- Carries and covers a door interlock on the inside wall of a cleanroom pass-through chamber. The mechanism is built into it on the bench and fitted as a unit.
- Datum: centre of its seat on the wall; x out from the wall, y along it, z up.
- Wall: M5 studs, 6 mm long, at y ±146 and ±438, z ±30.
- Two upright posts, 40.8 mm long, tapped M4 at both ends: x 26, y ±331.
- Four guide blocks, tapped M4 from below: x 15 and 25, y ±214 and ±283.
- Two end caps, 10 mm thick, centred at y ±442, tapped M4 at the same x: from below at +442, from above at −442.
- Moving parts reach x 46.5, the caps x 47.1.
- Room: 910 mm between the chamber's rims; x up to 137, so that boxes pass.
- Load: 200 N along y on one post, 4.7 mm off mid-height.
- Isopropanol wipes, 15 to 49 °C.
- 200 a year.

The mechanism must hang on this cover, yet be reachable on the bench. A hat section does both: its open side faces up during assembly and is closed by the wall afterwards.

It is laser cut and folded from 1.5 mm stainless 304, which needs no special tooling at 200 a year and no paint that boxes could chip. All four bends have a 1.5 mm inside radius.

The sides stand 41 mm apart inside, 0.2 mm more than the posts, so the posts slip in and their screws draw the sides onto them. The nearer side takes 123 N of the pull (200 x 25.2 / 41), only 20 MPa on the edge of its hole (123 / (4 x 1.5)).

A depth of 49 mm leaves 1 mm over the moving parts. The length of 894 mm ends flush with the caps and 8 mm short of each rim. The flanges make it 76 mm wide, which puts 8 mm of sheet outside each stud's centre. Stud holes are 5.5 mm and the M4 holes 4.5 mm.

The part in build123d (millimetres):

```python
"""Interlock housing. A hat section whose flanges lie on the wall at x = 0.

Drawn half a turn about z from the brief's datum: x and y have the opposite sign here, and z is the same.
"""

from build123d import *

SIZE = 914
WALL = 2
SHEET = 1.5  # bent at an inside radius of one thickness
HALF = SIZE / 2
HOUSING_L, HOUSING_H, HOUSING_D, HOUSING_W = 894, 44, 49, 76
STUDS = [(i * 292, z) for i in (-1.5, -0.5, 0.5, 1.5) for z in (-30, 30)]
ROOM = HOUSING_H / 2 - SHEET
ROD_X = 418
STROKE = 12
CRANK = 11
POST_IN = 126
POST_X = ROD_X + CRANK
COLLAR_L = 8
SPRING_FITTED = 33
HOOK_FITTED = 32
HOOK_SEAT = 12
GUIDE_T = 16
GUIDE_SCREWS = (12, 22)
CAP_T = 10
CAP_Y = (HOUSING_L - CAP_T) / 2
POCKET = 4
STOP_IN = POST_IN + HOOK_SEAT + HOOK_FITTED - POCKET + GUIDE_T  # from the rim to the face that stops the collar
SEAT_IN = STOP_IN + STROKE + COLLAR_L + SPRING_FITTED
GUIDE_YS = sorted(side * (HALF - s) for side in (-1, 1) for s in (STOP_IN - GUIDE_T / 2, SEAT_IN + GUIDE_T / 2))
CLEAR = {4: 4.5, 5: 5.5}
POST_HOLES = [(POST_X, side * (HALF - POST_IN), CLEAR[4]) for side in (-1, 1)]
GUIDE_HOLES = [(ROD_X + s, y, CLEAR[4]) for y in [*GUIDE_YS, -CAP_Y] for s in GUIDE_SCREWS]
TOP_GUIDE_HOLES = [(ROD_X + s, CAP_Y, CLEAR[4]) for s in GUIDE_SCREWS]


def outline(*points):
    with BuildSketch() as sketch:
        with BuildLine():
            Polyline(*points, close=True)
        make_face()
    return sketch.sketch


def span(u0, u1, v0, v1):
    return outline((u0, v0), (u1, v0), (u1, v1), (u0, v1))


def circles(holes):
    with BuildSketch() as sketch:
        for u, v, d in holes:
            with Locations((u, v)):
                Circle(d / 2)
    return sketch.sketch


def bend(centre, radius, t, start, sweep=90):
    with BuildSketch() as section:
        with BuildLine():
            inner, outer = (CenterArc(centre, r, start, sweep) for r in (radius, radius + t))
            Line(inner @ 0, outer @ 0)
            Line(inner @ 1, outer @ 1)
        make_face()
    return section.sketch


crown, top = -HOUSING_D, HOUSING_H / 2
with BuildPart() as housing:
    with BuildSketch(Plane.XZ):
        add(span(crown, crown + SHEET, 0, ROOM - SHEET))
        add(bend((crown + 2 * SHEET, ROOM - SHEET), SHEET, SHEET, 90))
        add(span(crown + 2 * SHEET, -2 * SHEET, ROOM, top))
        add(bend((-2 * SHEET, top + SHEET), SHEET, SHEET, 270))
        add(span(-SHEET, 0, top + SHEET, HOUSING_W / 2))
    extrude(amount=HOUSING_L / 2, both=True)
    mirror(about=Plane.XY)
    with BuildSketch(Plane.YZ), Locations(*STUDS):
        Circle(CLEAR[5] / 2)
    extrude(amount=-SHEET, mode=Mode.SUBTRACT)
    extrude(Pos(WALL - HALF) * circles(POST_HOLES), top, both=True, mode=Mode.SUBTRACT)
    extrude(Pos(WALL - HALF) * circles(GUIDE_HOLES), -top, mode=Mode.SUBTRACT)
    extrude(Pos(WALL - HALF) * circles(TOP_GUIDE_HOLES), top, mode=Mode.SUBTRACT)

result = housing.part
```
